Circuit board holders on a robot's flexible spine must stand clear of the ribs beside the one that carries them. Design the spacer between rib and holder. Its datum is the middle of the rib's flat face; two M3 bolts pass through, 7.5 mm either side along the rib. The joints to the next ribs begin to flex 8.5 mm from the datum along the body, and the spacer must not reach that far. A holder extends up to 50 mm along the body, over the next two ribs, which follow at 25 mm pitch, are 10 mm thick and must be free to tilt 9 degrees toward it at each joint. Height is scarce, since a track runs overhead. Each robot has three, 15 a year, and the load is a few tens of newtons at most.

The height is the only size that needs working out. With both joints at 9 degrees, the second rib's top has risen about 8.3 mm where the longest holder ends. A riser 8 mm high is 0.3 mm too low there, and the rib strikes the holder just short of full tilt. This one is 9 mm high, which leaves 0.7 mm; more would only take room from the boards.

Along the body it is 10 mm long, so it stays 3.5 mm short of the flexing part on each side. Across, it is 24 mm wide, which puts material round both bolts and gives the holder a broad seat against tipping sideways.

It is a plain ABS block, printed with its two 3.4 mm holes upright so that they come out round and need no supports. The bolts clamp it in compression, which suits printed layers. The corners are rounded to 3 mm. Being the same at top and bottom, it fits above or below a rib.

CAD program (OpenSCAD, mm):

```openscad
// Riser. Lifts a holder clear of the neighbouring sections.

$fn = 96;

MOUNT_Y = 7.5;
M3_CLEAR = 3.4;
RISER_L = 10;
RISER_W = 24;
RISER_H = 9;  // at full tilt the second rib rises 8.3 under the longest holder's end
CORNER_R = 3;
eps = 0.01;

// The two holes that meet those of a section.
module mount_holes(z, depth, d = M3_CLEAR) {
    for (y = [MOUNT_Y, -MOUNT_Y])
        translate([0, y, z])
            cylinder(d = d, h = depth);
}

difference() {
    linear_extrude(RISER_H)
        offset(r = CORNER_R)
            square([RISER_L - 2 * CORNER_R, RISER_W - 2 * CORNER_R], center = true);
    mount_holes(-eps, RISER_H + 2 * eps);
}
```
